Behind a patch panel's face, this piece catches 24 snap-in jacks, 14.5 mm wide at 18.3 mm pitch, on edges 19.4 ± 0.15 mm apart, the lower one 13.35 mm above the panel's lower edge, from which all heights here count. It lies against two flat strips, 442 mm long, at 3 to 6.8 mm and 36.7 to 40.5 mm, under a panel top at 43.5 mm; the lower strip has Ø3.1 mm half-round notches at ±210 mm, 6.8 mm up, and the upper a Ø6 mm notch at +201.3 mm, 37.7 mm up. Its back takes a cable carrier with Ø2.9 × 0.5 mm pegs at ±210 mm, 6.8 mm up, bringing 30 N at 73.5 mm distance, and an M4 screw for a bonding lead that must connect to the jacks' shields, while a plug may push any jack back with 30 N; 50,000 are needed yearly.

Jacks need crisp, level edges and bare metal behind, so this is a flat plate of galvanised DX51D, 1.2 mm, coated except on its back, where the jacks and the screw bear. Openings are cut 19.5 mm high and finish at about 19.34 mm.

The plate is 442 × 41 mm, from 2 to 43 mm up, and covers the flat of both strips for laser welding. A progressive die strikes the openings and two half-shears in one stroke, which keeps them true to each other. Each half-shear makes a 3 mm peg for the notch in front and a pit 0.6 mm deep for the carrier's peg behind.

An M4 thread in 1.2 mm sheet has under two turns. A drawn collar, 1.3 mm high, brings it to 2.5 mm and stands in the upper strip's notch.

The webs between openings are 3.4 mm wide. The cable's moment, 30 × 73.5 = 2,200 N·mm, may make them yield locally, so a loaded sample must be tested.

The model, in FreeCAD:

```python
"""Jack frame. Flat plate behind the face, whose openings the jacks latch into. Its lower edge lies at z = 0."""

import FreeCAD as App
import Part
from FreeCAD import Vector

SHEET = 1.2  # front plate and jack frame
HEIGHT = 43.5
PORTS = 24
PORT_PITCH = 18.3
PORT_W = 14.9
WINDOW_H = 16.8  # height of the windows in the panel's face; passes the nose of a jack that is hooked on this plate's sill and swung up
CATCH_H = 19.5  # between the edges that the jack's rib and latch catch on
PORT_SILL = (HEIGHT - WINDOW_H) / 2  # level in the face's windows and this plate's openings
PORT_R = 0.3
FRAME_FOOT = 2  # height of its lower edge
FRAME_H = 41  # ends just under the panel's top
CORNER_R = 1.5
BODY_WIDTH = 442  # passes the 450 between the rack posts
RETURN_H = 6.8  # reach of the leg that the jack frame lies on, clear of the jacks' latches
PEG_PITCH = 420
PEG_D = 3
PEG_H = 0.6
EARTH_X = (PORTS / 2 - 1) * PORT_PITCH
EARTH_Z = 37.7
EARTH_D = 4
COLLAR_H = 1.3

FRONT = Vector(0, -1, 0)


def rounded_plate(width, height, radius, z):
    plate = Part.makeBox(width, SHEET, height, Vector(-width / 2, 0, z))
    corners = [e for e in plate.Edges if abs(e.tangentAt(e.FirstParameter).y) > 0.9]
    return plate.makeFillet(radius, corners)


port = rounded_plate(PORT_W, CATCH_H, PORT_R, PORT_SILL - FRAME_FOOT)
ports = [
    port.translated(Vector((i - (PORTS - 1) / 2) * PORT_PITCH, 0, 0))
    for i in range(PORTS)
]
frame = rounded_plate(BODY_WIDTH, FRAME_H, CORNER_R, 0).cut(ports)

# Half-shears, and the drawn collar for the earth screw
pegs = [
    Part.makeCylinder(PEG_D / 2, PEG_H, Vector(x, 0, RETURN_H - FRAME_FOOT), FRONT)
    for x in (-PEG_PITCH / 2, PEG_PITCH / 2)
]
collar = Part.makeCylinder(
    (EARTH_D + SHEET) / 2, COLLAR_H, Vector(EARTH_X, 0, EARTH_Z - FRAME_FOOT), FRONT
)
earth_hole = Part.makeCylinder(
    EARTH_D / 2, SHEET + COLLAR_H, Vector(EARTH_X, SHEET, EARTH_Z - FRAME_FOOT), FRONT
)
frame = frame.multiFuse(pegs + [collar])
frame = frame.cut([peg.translated(Vector(0, SHEET, 0)) for peg in pegs] + [earth_hole])

result = frame
Part.show(result)
```
